- Top of a screwed relief valve in a battery lid. It keeps the valve's rubber cup from blowing off, seals the well round it and takes the driver.
- Datum: top face of the valve body's cage, on the axis; mm, up positive.
- The cage is polypropylene, 21.4 inside and 25.1 outside, broken by six windows. The head is joined to it for good.
- The rubber cup's closed end lies at −1.7. It must be free to lift a little, but not to come off.
- The well in the lid is 26.2 across and ends at +3.
- An O-ring, 23.5 bore and 1.5 cord, must seal against the well's side whatever the valve's exact height.
- Driven with 2 N m. Up to 20 kPa of gas below.
- Needed: three million a year.

A permanent joint in polypropylene, three million times a year, points to ultrasonic welding, so the head is moulded in the same plastic. Its spigot enters the cage by 2. It slides in at 21.2 and grows to 21.8, 0.2 a side too wide, and that overlap melts until the head seats.

The O-ring sits on a land 23.9 across and 2 high. To the 26.2 well that leaves 1.15, so the 1.5 cord is squeezed by 23%, sideways only. A rim of 25.8 above keeps the ring in place. The mould parts under this rim, so no seam crosses the land.

A pin, 3 across, reaches down 1.2 and stops 0.5 above the rubber: room to lift, none to escape. The head is 4 thick. A cross 16 long, 2.4 wide and 2 deep takes the driver and leaves 2 of floor.

The part in FreeCAD (millimetres):

```python
"""Valve head. Welded onto the cage. Its pin keeps the rubber cup from blowing off. The seal on its land bears sideways on the well, so that no gas escapes round the head."""

import math

import FreeCAD as App
import Part
from FreeCAD import Vector

LID_DRAFT = 1
FLANGE_D = 25.4
VALVE_T = 2
SHEAR = 0.2  # the head's spigot is so much too wide for the cage: a shear joint, which melts until the head seats
LAND_D = 23.9
LAND_H = 2
HEAD_D, HEAD_T, SPIGOT_H, SPIGOT_T, PIN_D, PIN_H, CROSS_L, CROSS_W, CROSS_DEPTH = 25.8, 4, 2, 1.2, 3, 1.2, 16, 2.4, 2
HEAD_R = HEAD_D / 2
FILLET = 0.5


def cross(inset, z):
    """Outline of the cross at height z, drawn in by inset on every side."""
    a, b = CROSS_L / 2 - inset, CROSS_W / 2 - inset
    points = [(a, -b), (a, b), (b, b), (b, a), (-b, a), (-b, b),
              (-a, b), (-a, -b), (-b, -b), (-b, -a), (b, -a), (b, -b), (a, -b)]
    return Part.makePolygon([Vector(x, y, z) for x, y in points])


r = FLANGE_D / 2 - VALVE_T
outline = [(0, -PIN_H), (PIN_D / 2, -PIN_H), (PIN_D / 2, 0), (r - SPIGOT_T, 0), (r - SPIGOT_T, -SPIGOT_H), (r - 0.1, -SPIGOT_H), (r + SHEAR, 0), (LAND_D / 2, 0),
           (LAND_D / 2, LAND_H), (HEAD_R, LAND_H), (HEAD_R, HEAD_T - FILLET)]
side = Part.makePolygon([Vector(x, 0, z) for x, z in outline])
mid = FILLET * (1 - math.sqrt(0.5))
rounding = Part.Arc(Vector(HEAD_R, 0, HEAD_T - FILLET),
                    Vector(HEAD_R - mid, 0, HEAD_T - mid),
                    Vector(HEAD_R - FILLET, 0, HEAD_T)).toShape()
top = Part.makePolygon([Vector(HEAD_R - FILLET, 0, HEAD_T), Vector(0, 0, HEAD_T), Vector(0, 0, -PIN_H)])
section = Part.Face(Part.Wire(side.Edges + [rounding] + top.Edges))
head = section.revolve(Vector(0, 0, 0), Vector(0, 0, 1), 360)

inset = CROSS_DEPTH * math.tan(math.radians(2 * LID_DRAFT))
recess = Part.makeLoft([cross(0, HEAD_T), cross(inset, HEAD_T - CROSS_DEPTH)], True, True)

result = head.cut(recess)
Part.show(result)
```
